This is the floor of a low driverless carrier. It hangs under the frame and carries about 30 kg of battery and electrics. Datum: drive axle on the centreline, y aft, in mm.

- Eight closed 40 x 40 tubes are welded on top, ending 32 above the ground, at (±70, −570), (±102, −190), (±70, 190), (±70, 570).
- M5 screws from above: electronics (±85, −240 and −457); battery (±165, 325 and 355); rear panel (±85, 652); reader window (±61, 68 and 148); tape sensor (±26, −535); relay (−29 and 45, 618); standby battery (±85, 505).
- A card reader, 76 square, looks down at (0, 108).
- A 460 long bumper bar is welded across the tail, its foot covering y 686 to 726.
- Casters sweep 75 radius about (±175, −520) and (±217, 535).
- Keep 20 free above the ground, with 5 of sinking. Screw tips may reach 26.
- Indoor use; 200 a year.

One flat plate can hold all these positions, so I laser cut it from 5 mm S235, weld it into the frame, then tap and powder coat it. Five millimetres gives each M5 thread one diameter of length and leaves the underside 27 mm above the ground.

The load barely stresses it: 216 N of battery midway between tubes 380 mm apart gives 20.5 N·m. Even on the 190 mm spine alone that is 26 MPa.

The outline follows its neighbours. The spine is 190 mm wide, which passes the front casters by about 5 mm. It widens to 356 mm under the battery and to 256 mm under the tubes at y −190, leaving room for their welds. A 104 x 90 mm opening clears the reader's view. A 6 mm hole under each tube drains and vents it.

The model, in CadQuery:

```python
"""Base plate. The origin lies in its underside, 27 above the ground, under the drive axle."""

import cadquery as cq

SIDES = (1, -1)
BASE_T = 5
SPINE_HALF, SPINE_Y = 95, (-598, 720)  # the front casters swivel 5 clear of it
WINGS = [(178, (212, 468)), (128, (-216, -164))]  # half width, front and back: under the battery, and under the tubes at y -190
BASE_CORNER, BASE_NOTCH_R, DRAIN_D = 12, 6, 6
CROSS_PITCH = 380
CROSS_Y = [k * CROSS_PITCH for k in (-1.5, -0.5, 0.5, 1.5)]
MID_Y, END_Y = CROSS_Y[2:]
HANGER_X, MOTOR_HANGER_X = 70, 102
HANGERS = [(s * x, y) for x, y in ((HANGER_X, MID_Y), (MOTOR_HANGER_X, -MID_Y), (HANGER_X, END_Y), (HANGER_X, -END_Y)) for s in SIDES]
PACK_Y = 340
STRAP_SCREWS = (330, 30)
PLATE_SCREWS = [(s * 85, y) for y in (-240, -457) for s in SIDES]
READER_Y = 108
READER_HOLE = (104, 90)
WINDOW_SCREWS = (122, 80)
TAPE_SCREWS = 52
TAPE_FOOT_Y = -535
PANEL_Y = 680
PANEL_SCREWS = 170
PANEL_FOOT = 28
HOLDER_SCREWS = 74
CHARGE_RELAY_AT = (8, 618)
RESERVE_Y = 505
RESERVE_SCREWS = 170


def grid(across, along, x=0, y=0):
    return [(x + s * across / 2, y + e * along / 2) for e in SIDES for s in SIDES]


def pair(across, x=0, y=0):
    return [(x + s * across / 2, y) for s in SIDES]


PANEL_TAPS = pair(PANEL_SCREWS, y=PANEL_Y - PANEL_FOOT)
UNIT_TAPS = [*pair(HOLDER_SCREWS, *CHARGE_RELAY_AT), *pair(RESERVE_SCREWS, y=RESERVE_Y)]
BASE_TAPS = [*PLATE_SCREWS, *grid(*STRAP_SCREWS, y=PACK_Y), *PANEL_TAPS, *grid(*WINDOW_SCREWS, y=READER_Y), *pair(TAPE_SCREWS, y=TAPE_FOOT_Y), *UNIT_TAPS]  # M5


def slab(half, span):
    front, back = span
    return cq.Workplane("XY").center(0, (front + back) / 2).rect(2 * half, back - front).extrude(BASE_T)


plate = slab(SPINE_HALF, SPINE_Y)
for half, span in WINGS:
    plate = plate.union(slab(half, span))
plate = plate.edges("|Z").fillet(BASE_CORNER)

reader_hole = cq.Workplane("XY").center(0, READER_Y).rect(*READER_HOLE).extrude(BASE_T).edges("|Z").fillet(BASE_NOTCH_R)
plate = plate.cut(reader_hole)

for spots, d in ((HANGERS, DRAIN_D), (BASE_TAPS, 5)):
    plate = plate.faces(">Z").workplane(origin=(0, 0, BASE_T)).pushPoints(spots).hole(d)

result = plate
```
